This pipe feeds hot oil from a transformer's upper valve into 23 radiator panels, and helps to carry them. Distances run from the flange's gasket face.

- Flange: seat bore 89.8 mm, with a shoulder 4 mm behind the gasket face; oil bore 82.9 mm.
- Panels: first centre at 92 mm, then every 40 mm. Their notches have a radius of 44.9 mm, with mouths 65 mm across and 7.6 mm high. Each needs at least 300 mm² of opening.
- Vent socket: centre at 232 mm, opposite the panels, foot 36 mm across, bore 21 mm.
- Lifting plates with saddles of 89.1 mm are welded on opposite the panels.
- An 86 mm disc closes the far end, beyond the last panel.
- Load: 1.65 kN, acting 522 mm out.
- 2 bar, oil at 105 °C.
- 6,000 a year.

The seats and saddles around it settle the outside at 88.9 mm, and a 3 mm wall matches the flange's bore. The 23 openings decide the process. I punch them in flat S235 strip, in one row, then roll the strip and weld the seam.

Each slot is 7 mm wide, just under the panel's 7.6 mm gap, and spans about 75° of the tube with its round ends. That opens at least 370 mm² and stays inside the mouth. Between slots, 33 mm of wall remains.

As a cantilever the tube carries 1.65 kN × 0.522 m = 861 Nm at the flange, which is 51 MPa. At the first slot the moment is 710 Nm and the weakened section sees about 80 MPa, well under the 235 MPa yield.

The tube is 998 mm long and ends 30 mm past the last panel's centre. A 24 mm hole under the vent socket clears its 21 mm bore.

CAD program (CadQuery, mm):

```python
"""Top header. X runs along the pipe's axis from the first panel's centre, so the flange's gasket face is at X = -92; the panels are on the +Y side, the vent on -Y."""

from math import radians, tan
import cadquery as cq

PANELS = 23
PITCH = 40
BANK = (PANELS - 1) * PITCH
TUBE_D = 88.9
TUBE_WALL = 3
STAND_OFF = 92  # gasket face to the first panel
SHOULDER = 4  # in the flange, for the tube's end
TUBE_FROM, TUBE_TO = SHOULDER - STAND_OFF, BANK + 30
PORT_W, PORT_ARC = 7, 66  # a punched slot into each panel: width, and degrees between the centres of its ends
VENT_X = 3.5 * PITCH  # from the first panel's centre, midway between two panels
SOCKET_HOLE = 24


def header(socket_x):
    port = (
        cq.Workplane("YZ")
        .polyline([(0, 0), *((TUBE_D, side * TUBE_D * tan(radians(PORT_ARC / 2))) for side in (-1, 1))])
        .close()
        .extrude(PORT_W / 2, both=True)
    )
    for side in (-1, 1):
        port = port.union(
            cq.Workplane("XY")
            .cylinder(4 * TUBE_WALL, PORT_W / 2)
            .translate((0, 0, TUBE_D / 2))
            .rotate((0, 0, 0), (1, 0, 0), side * PORT_ARC / 2 - 90)
        )

    tube = (
        cq.Workplane("YZ")
        .workplane(offset=TUBE_FROM)
        .circle(TUBE_D / 2)
        .circle(TUBE_D / 2 - TUBE_WALL)
        .extrude(TUBE_TO - TUBE_FROM)
    )
    for i in range(PANELS):
        tube = tube.cut(port.translate((i * PITCH, 0, 0)))
    tube = tube.cut(cq.Workplane("XZ").center(socket_x, 0).circle(SOCKET_HOLE / 2).extrude(TUBE_D))

    band = (
        cq.Workplane("ZX")
        .workplane(offset=TUBE_D / 2 - 2 * TUBE_WALL)
        .rect(2 * TUBE_D, 3 * BANK)
        .extrude(TUBE_D)
    )
    # the ported band of the wall keeps faces of its own
    return tube.cut(band).union(tube.intersect(band), clean=False)


result = header(VENT_X)
```
